The rear half of a delivery robot's touch-sensing bumper. It floats on rubber and works switches when it meets a person or a wall.

Datum: robot's middle, on the floor; y points to the rear.

- Front half: meets this one at a plane through y = 40 at height 89, which leans 3° forward as it rises; 1 mm gap.
- Rubber buffers, 15 mm across, M4 from above: at (±85,230), top at height 73. At (±239,65) a tie plate lies on them, top at 74.5.
- Base plate: 499 mm square, corner radius 71.5, height 40 to 43. The bumper must land on its edge after about 4 mm, all round.
- Switch levers touch the inside up to 35 mm either side of x = ±110 on the rear and y = 112 on the flanks, height 44 to 48; plain wall there.
- Shell above: foot 504 mm square at height 90.5; it should hide the screws.
- Outline at most 520 mm square, 35 mm off the floor.
- Scuffs, kicks, disinfectant. 1,000 a year.

The wall must be plain where the levers lie, and parallel to the base plate so that it lands everywhere at once. ABS takes scuffs and cleaning, and 1,000 a year justify a moulding tool.

The wall is 3 mm thick and runs from 39 to 89 mm high. It leans by 1 mm over that height, about 1.1°, so it leaves the tool straight up. Its inside stands a little over 4 mm off the plate's edge.

A 10 mm flange turns inward at the top. It stiffens the long wall and disappears under the shell, so the moulding is fed there. Tabs run from it to the four buffers. Each ends in a cup that reaches down to its seat, with a 3 mm floor and a 4.5 mm hole. The screw heads sink into the cups, well below the shell.

The ends follow the leaning seam, and the two halves of the tool shut on that plane.

The model, in CadQuery:

```python
"""Rear bumper."""

import math
import cadquery as cq

WALL = 3  # of the mouldings
DRAFT = 1  # degrees
BASE_CORNER = 178
SKIRT_Z = 39
BUMPER_TOP = 89
BUMPER_PROFILE = [(257, SKIRT_Z), (256, BUMPER_TOP), (246, BUMPER_TOP)]
EDGE_R = 4  # of the outer top edge
SPLIT_Y, SPLIT_LEAN, SPLIT_GAP = 40, 3, 1  # the seam across the base, at the top of the bumper
CLEAR = {2: 2.4, 3: 3.4, 4: 4.5, 5: 5.5, 6: 6.6, 10: 10.5}  # ISO 273 clearance holes
PLATE_Z = 40
PLATE_T = 3
PLATE_TOP = PLATE_Z + PLATE_T
BUFFER_D = 15
BUFFER_H = 30
SPLICE_X = 239
SPLICE_PITCH = 50
END_BUFFERS = [(85, 230), (-85, 230)]
SEAM_BUFFERS = [(side * SPLICE_X, SPLIT_Y + SPLICE_PITCH / 2) for side in (1, -1)]
BUFFERS = END_BUFFERS + SEAM_BUFFERS
SHEET_T = 1.5
SPLIT_PLANE = cq.Plane((0, SPLIT_Y, BUMPER_TOP), (1, 0, 0), (0, 1, math.tan(math.radians(SPLIT_LEAN))))


def wall_section():
    """The section of the wall and its top flange, with rounded corners."""
    (foot, _), (top, _), (lip, _) = BUMPER_PROFILE
    lean = (foot - top) / (BUMPER_TOP - SKIRT_Z)
    inset = WALL * math.hypot(1, lean)  # the wall measured level
    inner = (top + lean * WALL - inset, BUMPER_TOP - WALL)
    points = [*BUMPER_PROFILE, (lip, BUMPER_TOP - WALL), inner, (foot - inset, SKIRT_Z)]
    return (
        cq.Sketch()
        .polygon([*points, points[0]])
        .vertices(cq.selectors.NearestToPointSelector((top, BUMPER_TOP, 0)))
        .fillet(EDGE_R)
        .reset()
        .vertices(cq.selectors.NearestToPointSelector((*inner, 0)))
        .fillet(EDGE_R - WALL)
        .reset()
    )


def post(d, height, place, draft=DRAFT / 2):
    """A drafted boss or core pin, d across at its foot and wider toward the top."""
    top = d / 2 + height * math.tan(math.radians(draft))
    return cq.Workplane(obj=cq.Solid.makeCone(d / 2, top, height, cq.Vector(*place)))


def tab(x, y, half, z, width):
    """A flat tab from a flange at that half width to a screw."""
    root = (math.copysign(half, x), y) if abs(x) > abs(y) else (x, math.copysign(half, y))
    plate = cq.Workplane("XY", origin=(0, 0, z))
    return (
        plate.center(x, y)
        .circle(width / 2)
        .extrude(WALL)
        .union(
            plate.center((x + root[0]) / 2, (y + root[1]) / 2)
            .rect(abs(root[0] - x) or width, abs(root[1] - y) or width)
            .extrude(WALL)
        )
    )


flange = BUMPER_TOP - WALL
section = wall_section()

# one side, its corner and half of the rear wall, then the mirror image
side = cq.Workplane("XZ", origin=(0, BASE_CORNER, 0)).placeSketch(section).extrude(BASE_CORNER)
corner = (
    cq.Workplane("XZ", origin=(0, BASE_CORNER, 0))
    .placeSketch(section)
    .revolve(90, (BASE_CORNER, 0, 0), (BASE_CORNER, 1, 0))
)
rear = cq.Workplane("YZ", origin=(BASE_CORNER, 0, 0)).placeSketch(section).extrude(-BASE_CORNER)
bumper = side.union(corner).union(rear).mirror("YZ", union=True)

# the leaning seam
bumper = bumper.cut(
    cq.Workplane(SPLIT_PLANE).workplane(offset=SPLIT_GAP / 2).rect(600, 600).extrude(-100)
)

for x, y in BUFFERS:
    bumper = bumper.union(tab(x, y, BUMPER_PROFILE[-1][0] + 2, flange, 22))

# bosses stand on a buffer, or on the splice over it
for x, y in BUFFERS:
    seat = PLATE_TOP + BUFFER_H + SHEET_T * ((x, y) in SEAM_BUFFERS)
    bumper = bumper.union(post(BUFFER_D, flange - seat, (x, y, seat), DRAFT))
    bumper = bumper.cut(post(BUFFER_D - 5, BUMPER_TOP - seat, (x, y, seat + WALL), DRAFT))

bumper = bumper.cut(
    cq.Workplane("XY").pushPoints(BUFFERS).circle(CLEAR[4] / 2).extrude(BUMPER_TOP)
)

result = bumper
```
